This is the main deck of a camera drone: four arms are clamped under it, and the electronics and an upper deck stand on it. From its centre, with x across and y aft in mm, M3 screws pass at (±15, -84.5), (±18, ±38) and (±11.5, 111) for posts, and on two 30.5 mm squares centred at y = 0 and y = 73 for boards. M3 bolts coming up through the arm roots at (±21, ±27.5) must find a thread here, and 3 mm pins at (±5, ±24) stand 2.5 mm out of the arms. Two upright camera plates, 2.5 mm thick, plug in with 6 mm tabs at (±10.75, -92.5) and must not rock fore and aft. Each 7 mm thick arm brings 7.7 N m at full thrust, and the speed controller gives off its heat downward. We need 5,000 a year for dusty outdoor use.

The deck has to be flat, accurate in its holes and a good conductor of heat, so I rout it from 6061 aluminium and anodise it. Stress doesn't set the thickness. Two arms on one side bring at most 2 x 7.7 = 15.4 N m, which over about 10 mm, from this deck to the clamp below the arms, is 1.5 kN, or 6 MPa in 84 by 3 mm. The pins do set it: 3 mm hides their 2.5 mm ends, where 2 mm would let them stand out.

The pin holes are 3.02 mm, a close slide. Holes of 4.2 mm take press nuts for the root bolts, since a tapped 3 mm plate would wear with repeated repairs. The tab slots are 6.04 mm long, so the camera plates have 0.04 mm of play along the craft. They are 2.7 mm wide, with the spare room outboard for sheet tolerance, and their corners are relieved at 0.9 mm radius for the cutter. The outline widens to about 52 mm at the arm roots. There are also two slots near the nose and a window between the two board patterns.

CAD program (build123d, mm):

```python
"""Middle plate."""

from build123d import *

MIDDLE_T = 3
SIDE_T = 2.5
M3_CLEAR = 3.2
NOSE_POST, ROOT_POST, TAIL_POST = (15, -84.5), (18, 38), (11.5, 111)
ROOT_BOLT = (21, 27.5)
CLINCH_HOLE = 4.2
DOWEL_AT = (5, 24)
DOWEL_D = 3
DOWEL_FIT = 0.02
STACK_PITCH = 30.5  # the 30.5 mm M3 pattern of flight stacks and video transmitters
VTX_Y = 73
MIDDLE_EDGE = [(4, -98.5, 8), (10.5, -102), (16, -96, 12), (19.2, -85), (15.5, -78), (17.5, -47), (22, -42), (26.5, -27), (22, -19), (22, 19),
               (26.5, 27), (22, 42), (19, 47), (19.5, 60), (15, 65), (15, 81), (19.5, 86), (19, 93), (15.5, 116.5), (8, 117.5), (5, 115)]
STRAP_SLOT, STRAP_SLOT_AT = (4.5, 13), (7.5, -62)
MIDDLE_WINDOW, MIDDLE_WINDOW_Y = (12, 16), 49
CAMERA_W = 19
TAB_L = 6
LOWER_TAB_Y = -92.5
TAB_PLAY = 0.04
RELIEF_R = 0.9
SHEET_ROOM = 0.16  # outboard of each tab, for the thickness of rolled sheet and the width of the camera's case
CORNERS = [(-1, 1), (-1, -1), (1, 1), (1, -1)]  # the signs of x and y in the four quarters of the deck


def both(x, y):
    return [(-x, y), (x, y)]


def four(x, y):
    return [(sx * x, sy * y) for sx, sy in CORNERS]


def mirrored(half):
    """The whole of an outline that is symmetric about x = 0."""
    return half + [(-x, *rest) for x, *rest in reversed(half) if x]


POSTS = both(*NOSE_POST) + four(*ROOT_POST) + both(*TAIL_POST)
STACK = four(STACK_PITCH / 2, STACK_PITCH / 2)
VTX_HOLES = [(x, y + VTX_Y) for x, y in STACK]
SIDE_X = (CAMERA_W + SIDE_T) / 2


def rounded(points, radius):
    """A polygon with all its corners rounded; a point's third number is a radius of its own."""
    area = sum(a[0] * b[1] - a[1] * b[0] for a, b in zip(points, points[1:] + points[:1]))
    points = points if area > 0 else points[::-1]
    with BuildSketch() as sketch:
        with BuildLine():
            FilletPolyline(*[p[:2] for p in points], radius=[(*p, radius)[2] for p in points], close=True)
        make_face()
    return sketch.sketch


def tab_slots(y):
    """Slots for the camera plates' tabs, snug at their ends and inboard, relieved sideways at their corners."""
    w, l = SIDE_T + TAB_PLAY + SHEET_ROOM, TAB_L + TAB_PLAY
    with BuildSketch() as sketch:
        with Locations(*both(SIDE_X + SHEET_ROOM / 2, y)):
            Rectangle(w, l)
            with GridLocations(w, l - 2 * RELIEF_R, 2, 2):
                Circle(RELIEF_R)
    return sketch.sketch


with BuildPart() as plate:
    extrude(rounded(mirrored(MIDDLE_EDGE), 3), MIDDLE_T)
    with BuildSketch():
        with Locations(*both(*STRAP_SLOT_AT)):
            RectangleRounded(*STRAP_SLOT, 1.5)
        with Locations((0, MIDDLE_WINDOW_Y)):
            RectangleRounded(*MIDDLE_WINDOW, 3)
        add(tab_slots(LOWER_TAB_Y))
    extrude(amount=MIDDLE_T, mode=Mode.SUBTRACT)
    with Locations(*POSTS, *STACK, *VTX_HOLES):
        Hole(M3_CLEAR / 2)
    with Locations(*four(*ROOT_BOLT)):
        Hole(CLINCH_HOLE / 2)
    with Locations(*four(*DOWEL_AT)):
        Hole((DOWEL_D + DOWEL_FIT) / 2)

result = plate.part
```
